A robot's column turns slightly more than once round, so its end stop has to give way once before it holds. A dog on the column tips this part over from one buffer to the other, and there it must block the dog. Heights are from the part's pivot, sideways distances from the upright line through it.

- Pivot: shoulder screw 25 mm, with 32.7 mm between boss and screw head.
- Dog: 50 mm wide, at 297 mm from the column's axis, from 406 mm up to the deck at 475 mm. It must meet the leaning rocker with its middle between 5° and 7° past the upright line, from either side.
- Buffers: faces 105 mm to each side, 217 to 327 mm high.
- Iron ledges at 329 to 345 mm, faces 119 mm to each side, take over when the buffers are squeezed.
- Column torque: 8.9 kNm rated, 24.9 kNm peak.
- 300 a year, behind a sheet cover.

At 7° the dog's middle is 36 mm past upright and its flank 25 mm further. With a tip of 22 mm radius, the tip's centre must then stand 83 mm aside. At 430 mm from the pivot that is a lean of 11.1°. The dog's lower edge meets the sloping side somewhat sooner, at about 5.3°. By the time the buffer is squeezed and the rocker lies on the ledge, the dog has run on to about 8.7°.

So both flanks taper by 11.1°. Whichever way the rocker leans, the flank on that side stands upright and lies flat on its buffer.

At peak the dog pushes with 24.9 kNm / 0.297 m = 84 kN. Over the ledge, 69 mm lower, that makes 5.8 kNm. The section there is 81 mm wide and 32 thick, which gives about 170 MPa, below the yield of S355.

A thickness of 32 mm leaves 0.7 mm of play on the shoulder screw. Hot-rolled flat bar of that size may be 1 mm thicker and would jam, so 35 mm bar is milled on both faces to 32 ±0.2 mm. The outline is milled and the 25 mm pivot hole reamed. The outline widens to about 122 mm half-way up and narrows to about 73 where the heel's round corners begin.

CAD program (CadQuery, mm):

```python
"""Stop rocker, drawn lying flat: the pivot's axis is z through the origin, x runs up the rocker and y sideways."""

import math
import cadquery as cq

A1_LIMIT = 185
OVERRUN = 2
STOP_R1 = 297
ROCKER_L = 430
ROCKER_T = 32
ROCKER_TIP = 22
ROCKER_PIN = 25
DOG_W = 50
PAST = math.radians(A1_LIMIT + OVERRUN - 180)
ROCKER_THROW = STOP_R1 * math.sin(PAST) + DOG_W / 2 * math.cos(PAST) + ROCKER_TIP
ROCKER_SWING = math.asin(ROCKER_THROW / ROCKER_L)


def rocker_blank():
    """Whichever way it leans, the flank on that side stands upright and lies flat on its buffer."""
    apex, hip, heel = ROCKER_L + ROCKER_TIP / math.sin(ROCKER_SWING), 230, 34
    half = (apex - hip) * math.tan(ROCKER_SWING)
    return (
        cq.Workplane("XY")
        .polyline([(-heel, -heel), (hip, -half), (apex, 0), (hip, half), (-heel, heel)])
        .close()
        .extrude(ROCKER_T)
        .edges("|Z and (<Y or >Y)")
        .fillet(60)
        .edges("|Z and >X")
        .fillet(ROCKER_TIP)
        .edges("|Z and <X")
        .fillet(25)
    )


rocker = rocker_blank().faces(">Z").workplane(origin=(0, 0, ROCKER_T)).hole(ROCKER_PIN)

result = rocker
```
